In an air shower's hollow side wall, this deck parts the blower's suction room from the pressure room above. Datum: x from the passage face into the wall, y along it from the middle, z up from the deck's underside.

- Outer wall at x 249, or 248 beyond y ±480.
- Hollow columns at both ends, to be closed off: inside faces at y ±499 and x 1, the latter from y ±434 outward. Their lips, y ±400 to ±433, have their front at x 25.
- A 10 wide panel seal runs across in that front plane at z 28.5.
- Blower outlet: x 98 to 208, y -161 to -73.
- Cable conduit, 25 across, at (45, 465).
- M5 pressed nuts for test ports at (48, -330) and (150, -330).
- M4 pressed studs for a light sensor at (38, 24) and (56, 24).
- 750 Pa from above; wiped with alcohol.
- 300 a year.

The deck must close an awkward outline and carry several fittings in fixed places. One laser-cut blank of 1.2 mm stainless 304 does both, and 300 a year would not pay for a press die.

At 750 Pa over about 0.22 m² the load is some 170 N. The front edge is folded up 55 mm. That stiffens the 800 mm span between the columns and gives the panel seal a flat face with room above and below. A 20 mm flange at the back is for welding to the outer wall.

Both flanges stop short of the columns. From there the sheet runs on as flat tongues that fill each column to within about 0.2 mm along their straight edges, a gap that sealant can close. At the rounded corner behind each lip the gap opens to about 2 mm. Reliefs are cut where the front and back bends end, about 1.2 mm wide at the front and opening to about 2 mm at the back, where the tongue's corner is rounded. These corners and reliefs join the two rooms, so they must be filled with sealant too.

The outlet is a plain 110 x 88 opening. The conduit's hole is 25.2, the nuts' holes are 6.4 and the studs' 4, all cut with the outline.

CAD program (OpenSCAD, mm):

```openscad
// Sensor fan deck.

$fn = 96;

WIDTH = 1300;
DEPTH = 1000;
PASSAGE = 800;
SKIN = 1;
PLATE = 1.2;
LONG_R = 3;  // inside radius of the long bends in the outer skin, which are made in a wide die
SEAM = 0.2;  // gap at a welded edge
CLINCH_HOLE_M5 = 6.4;
CABINET_W = (WIDTH - PASSAGE) / 2;
BACK = CABINET_W - SKIN;  // inside of the outer wall
INNER_Y = DEPTH / 2 - SKIN;  // ends of the partitions
// the step that the wall panels lie in
REBATE = 25;
REBATE_Y = 433;
OPENING_Y = 400;
TAB = 20;  // welding flanges
LAP_Y = DEPTH / 2 - TAB;
DECK_FLANGE = 55;
CONDUIT_AT = [45, 465];
CONDUIT_D = 25;
TEST_PORTS = [for (x = [48, 150]) [x, -330]];  // M5, under the fan deck, after and before the filter: its pressure drop and the test aerosol are measured here
FAN_X = 208;
SCROLL_W = 110;
SCROLL_R = 161;
TONGUE_X = 73;
SENSOR_STUDS = [[38, 24], [56, 24]];  // the bracket comes off to let the blower out

// A pad or notch between two corners.
module block(x0, x1, y0, y1, z0, z1) {
    translate([x0, y0, z0])
        cube([x1 - x0, y1 - y0, z1 - z0]);
}

// Cutters for holes, reach to each side of the points.
module holes(d, points, reach = 5) {
    for (p = points)
        translate([p[0], p[1], 0])
            cylinder(d = d, h = 2 * reach, center = true);
}

// Outline of a flat piece with rounded corners.
module slab(x0, x1, y0, y1, r) {
    translate([x0, y0])
        offset(r = r) offset(delta = -r)
            square([x1 - x0, y1 - y0]);
}

// A long solid with both lower edges rounded, about the centres of the bends.
module trough(r, length) {
    hull()
        for (x = [REBATE + 2 * PLATE, BACK - 2 * PLATE], z = [2 * PLATE, 100])
            translate([x, 0, z])
                rotate([90, 0, 0])
                    cylinder(r = r, h = length, center = true);
}

// The sheet with its front flange and its lower back flange.
module folded() {
    length = 2 * (INNER_Y - PLATE);
    difference() {
        trough(2 * PLATE, length);
        trough(PLATE, length + 2);
        block(REBATE - 1, BACK + 1, -DEPTH, DEPTH, DECK_FLANGE, 110);
        block(REBATE + 10, BACK + 1, -DEPTH, DEPTH, TAB, 110);
    }
}

// Crosses a cabinet, with a front flange for the panels' seal and a flat tongue that fills each column.
module partition() {
    front_y = OPENING_Y - SEAM;
    front_x = REBATE + 2 * PLATE;
    back_y = LAP_Y - SEAM;
    jamb_y = REBATE_Y + SKIN + SEAM;
    gap = SKIN + SEAM;

    difference() {
        union() {
            difference() {
                folded();
                for (m = [0, 1]) mirror([0, m, 0]) {
                    block(-1, front_x + PLATE / 2, front_y, DEPTH, -1, 100);
                    block(BACK - 10, CABINET_W, back_y, DEPTH, -1, 100);
                }
            }
            for (m = [0, 1]) mirror([0, m, 0])
                linear_extrude(PLATE) {
                    // starts behind the bend relief
                    translate([REBATE + gap, front_y + PLATE])
                        square([BACK - 2.5 * PLATE - REBATE - gap,
                                INNER_Y - LONG_R - front_y - PLATE]);
                    slab(gap, gap + 2 * BACK / 3, jamb_y, INNER_Y, LONG_R);
                    slab(BACK / 3 - gap, BACK - gap, back_y + PLATE, INNER_Y, LONG_R);
                }
        }
        holes(CONDUIT_D + SEAM, [CONDUIT_AT]);
    }
}

module fan_deck() {
    difference() {
        partition();
        block(FAN_X - SCROLL_W, FAN_X, -SCROLL_R, -TONGUE_X, -1, 5);  // the blower's outlet
        holes(CLINCH_HOLE_M5, TEST_PORTS);
    }
}

difference() {
    fan_deck();
    holes(4, SENSOR_STUDS);  // M4 clinch studs
}
```
